This is the main half of a prosthetic finger's outer segment, from middle joint to fingertip; the other half is a side cap that meets it on the middle plane. Points are (toward palm, toward tip) in mm from the joint's 3 mm pivot. The segment turns 100 degrees in a fork 11.6 mm wide. A link 2 mm thick pulls on a 2 x 10 mm pin at (6.2, 4.8), and a coil spring, 5.7 mm inside, 7.1 mm outside and 8.3 mm long, sits round the pivot, centred. The cap has holes for 1.7 mm screws at (-2.6, 12.5), (2.4, 26.5) and (8, 36.5), a round pocket 3.6 mm wide and 1 mm deep at the first and a 3.6 x 4.2 mm slot as deep at the last. A soft pad is bonded on near the tip and takes 17 N, which loads the link with 80 N. Needed: 600 a year.

Pin, link and spring must be laid in from the side, which is why the segment opens on its middle plane. I sinter this half in PA12 with the open face up, and ream the pivot.

- Its share of the lug is 5.6 mm wide, which leaves 0.2 mm to the fork.
- A 5 mm hub round the pivot carries the spring from inside and gives the pivot pin its bearing length.
- Half of a 2.4 mm slot takes the link. The link pin lies in a 2.1 mm seat that narrows to 1.6 mm at its end, so the pin can't come out. The 80 N bears with 80 / (2 x 3.8 x 2) = 5 MPa.
- Two collars, 3.3 mm wide and 0.8 mm high, enter the cap's pocket and slot. The first locates, the second only stops turning. Screw pilots are 1.3 mm.
- The tip bends toward the palm, 43 mm from the pivot, with a recess for the pad.

The part in build123d (millimetres):

```python
"""Outer segment."""

import cmath
import math
from bisect import bisect
from functools import cache
from itertools import accumulate
from build123d import *

PHALANX = 21
LUG = 6.2 + 4.8j
LINK_GAP = 2.4
PIVOT_D = 3
PIN_D = 2
LUG_PIN = 10
SEAT_PLAY = 0.1
LUG_W = 11.2
CHEEK_EYE = 5.3
SPRING_WIRE = 0.65
SPRING_R = 3.2
SPRING_LEG = 9
SPRING_BACK, SPRING_ROOM, SPRING_HUB = -SPRING_R - SPRING_WIRE / 2, 4.4, 5
CAP_SEAT, CAP_PILOT, CAP_HOLE, CAP_RECESS = 2.5, 1.3, 2, 3.6
CAP_COLLAR, CAP_COLLAR_H, CAP_POCKET, CAP_POCKET_H, CAP_FLOAT = 3.3, 0.8, 3.6, 1, 0.6
LUG_SEAT = (LUG, PIN_D, LUG_PIN)
ALONG_X = Rot(0, 90, 0)


def yz(point):
    return point.real, point.imag


def at(point, angle=0, x=0):
    return Pos(x, *yz(point)) * Rot(-angle, 0, 0)


def block(x0, x1, y0, y1, z0, z1):
    return Solid.make_box(x1 - x0, y1 - y0, z1 - z0, Plane((x0, y0, z0)))


def rod(d, z0, z1):
    return Solid.make_cylinder(d / 2, z1 - z0, Plane((0, 0, z0)))


def cross_hole(point, d, x0=-20, x1=20):
    return at(point) * ALONG_X * rod(d, x0, x1)


def sideways(corners, x0=-20, x1=20):
    """A side outline of (y, z) or (y, z, corner radius), drawn through from x0 to x1."""
    with BuildPart() as prism:
        with BuildSketch(Plane.YZ.offset(x0)) as outline:
            Polygon(*[c[:2] for c in corners], align=None)
            for y, z, radius in (c for c in corners if len(c) == 3):
                fillet(outline.vertices().sort_by_distance((y, z))[0], radius)
        extrude(amount=x1 - x0, dir=(1, 0, 0))
    return prism.part


def pin_seat(point, d, length):
    """Shuts a link pin in between the halves of a segment; its ends show."""
    return cross_hole(point, d + SEAT_PLAY, -length / 2 - SEAT_PLAY, length / 2 + SEAT_PLAY).fuse(cross_hole(point, d - 0.4))


def oval(a, b, fullness, count=28):
    """Evenly spaced points round a section: fullness 2 is an ellipse, 6 nearly square."""
    power = lambda v: math.copysign(abs(v) ** (2 / fullness), v)
    fine = [complex(a * power(math.cos(t)), b * power(math.sin(t))) for t in (math.radians(235 + k / 2) for k in range(721))]
    run = [0, *accumulate(abs(q - p) for p, q in zip(fine, fine[1:]))]
    spots = [(bisect(run, s) - 1, s) for s in (run[-1] * k / count for k in range(count))]
    return [yz(fine[i] + (fine[i + 1] - fine[i]) * (s - run[i]) / (run[i + 1] - run[i])) for i, s in spots]


def closed_curve(points):
    """A smooth closed curve in four quarters."""
    points, n = [Vector(p) for p in points] * 2, len(points) // 4
    heading = lambda k: ((points[k + 1] - points[k - 1]) * 8 - points[k + 2] + points[k - 2]) / 12
    return Wire([Edge.make_spline(points[k:k + n + 1], [heading(k), heading(k + n)], parameters=list(range(n + 1)), scale=False) for k in range(0, 4 * n, n)])


def faired(rows, count):
    """Rows at even steps, on curves that pass through the given ones and never overshoot them."""
    steps = [math.hypot(b[0] - a[0], max(abs(v - u) for u, v in zip(a[1:5], b[1:5]))) for a, b in zip(rows, rows[1:])]
    rates = [[(v - u) / h for u, v in zip(a, b)] for a, b, h in zip(rows, rows[1:], steps)]
    slopes = [rates[0], *([2 * p * q / (p + q) if p * q > 0 else 0 for p, q in zip(a, b)] for a, b in zip(rates, rates[1:])), rates[-1]]
    run, out = [0, *accumulate(steps)], []
    for s in (run[-1] * i / (count - 1) for i in range(count)):
        k = min(bisect(run, s), len(steps)) - 1
        t, h = (s - run[k]) / steps[k], steps[k]
        out.append([(1 + 2 * t) * (1 - t) ** 2 * a + t * (1 - t) ** 2 * h * p + t * t * (3 - 2 * t) * b + t * t * (t - 1) * h * q
                    for a, b, p, q in zip(rows[k], rows[k + 1], slopes[k], slopes[k + 1])])
    return out


def section(z, x0, x1, y0, y1, fullness=2, arch=0, slant=0):
    points = [(u + (x0 + x1) / 2, v + (y0 + y1) / 2) for u, v in oval((x1 - x0) / 2, (y1 - y0) / 2, fullness)]
    return closed_curve([(x, y + arch * (x - 2) ** 2, z + slant * x) for x, y in points])


def skin(rows, wall=0, count=18):
    """A smooth body along z through rows (z, x0, x1, y0, y1, ...); with a wall, the room inside it."""
    rows, sections = faired(rows, count), []
    for k, row in enumerate(rows):
        a, b = rows[max(k - 1, 0)], rows[min(k + 1, count - 1)]
        sides = [row[i] + wall * min(math.hypot(1, (b[i] - a[i]) / (b[0] - a[0])), 2.2) * (1 if i % 2 else -1) for i in range(1, 5)]
        sections.append(section(row[0], *sides, *row[5:]))
    return Solid.make_loft(sections)


def digit_skin(rows, count=18):
    return skin([(z, -half, half, *rest) for z, half, *rest in rows], count=count)


FINGERTIP = [(-3.5, 7.1, -6.5, 7.2, 2.6), (0, 7.3, -6.4, 8.2, 2.6), (3.5, 6.9, -4.9, 10.8, 2.6), (6, 6.4, -2, 12, 2.6), (14, 6.2, 2, 14.4, 2.6), (19, 5.8, 5.6, 14.7, 2.6),
             (21.3, 4.7, 8, 13.8, 2.6), (22.2, 2.6, 10.2, 12.4, 2.6)]
PAD_SEAM = [(12, -1.5), (6.4, 2, 2), (7.6, 8, 8), (12.2, 16.5, 4), (12.9, 24), (20, 24), (20, -1.5)]


def outer_screws(phalanx):
    return [-2.6 + 12.5j, complex(2.4, phalanx + 5.5), complex(8, phalanx + 15.5)]


@cache
def outer_skin(phalanx):
    root = [(-6, 6.6, -7, 8, 3.4), (3, 6.9, -7.4, 8.4, 3.2), (phalanx / 2, 6.8, -6.4, 6.8, 2.6)]
    return digit_skin(root + [(z + phalanx, *rest) for z, *rest in FINGERTIP], 26)


@cache
def outer_segment(phalanx):
    with BuildPart() as segment:
        add(outer_skin(phalanx))
        add([sideways([(-10, -8), (-10, 0), (-1.5, 5.9), (14, 9.6), (14, -8)]), cross_hole(0, 2 * CHEEK_EYE + 1)], mode=Mode.SUBTRACT)
        add(sideways([(-5.2, -5, 5), (3.2, -5, 4.7), (10.4, 4.6, 3.4), (5.5, 11), (-5.2, 6)], -LUG_W / 2, LUG_W / 2))
        add(sideways([(-6, -6), (-6, -3.4), (0, 2.6), (2.6, 8.2), (12, 8.2), (12, -6)], -LINK_GAP / 2, LINK_GAP / 2), mode=Mode.SUBTRACT)
        add(Pos(0, 0, phalanx) * sideways(PAD_SEAM), mode=Mode.SUBTRACT)
        leg, room = SPRING_BACK + 1.4, 0.5 - SPRING_BACK  # room for the return spring and its legs, and its hub
        add([sideways([(-6, -7), (-6, -1), (-room, -1), (-room, room, 3), (1.7, room), (room + 0.3, 1.4), (12, 1.4), (12, -7)], -SPRING_ROOM, SPRING_ROOM),
             block(-0.5, SPRING_ROOM, SPRING_BACK, leg, 0, SPRING_LEG + 0.6)], mode=Mode.SUBTRACT)
        add(cross_hole(0, SPRING_HUB, -LUG_W / 2, LUG_W / 2))
        add([cross_hole(0, PIVOT_D), pin_seat(*LUG_SEAT)], mode=Mode.SUBTRACT)
    return segment.part


whole = outer_segment(PHALANX)
screws = outer_screws(PHALANX)
cap = False

first, last = screws[0], screws[-1]
with BuildPart() as half:
    add(whole)
    add(block(0, 30, -40, 40, -20, 100), mode=Mode.INTERSECT if cap else Mode.SUBTRACT)
    if cap:
        add([cross_hole(screw, CAP_RECESS, CAP_SEAT) for screw in screws], mode=Mode.SUBTRACT)
        for slotted, width, depth in ((screws[1:], CAP_HOLE, CAP_SEAT), ([last], CAP_POCKET, CAP_POCKET_H)):
            add(cross_hole(first, width, 0, depth), mode=Mode.SUBTRACT)
            with BuildSketch(Plane.YZ):
                for screw in slotted:
                    with Locations(yz(screw)):
                        SlotCenterToCenter(CAP_FLOAT, width, rotation=math.degrees(cmath.phase(screw - first)))
            extrude(amount=depth, mode=Mode.SUBTRACT)
    else:
        add([cross_hole(screw, CAP_COLLAR, -1, CAP_COLLAR_H) for screw in (first, last)])
        add([cross_hole(screw, CAP_PILOT, -4.1, 2) for screw in screws], mode=Mode.SUBTRACT)

result = half.part
```
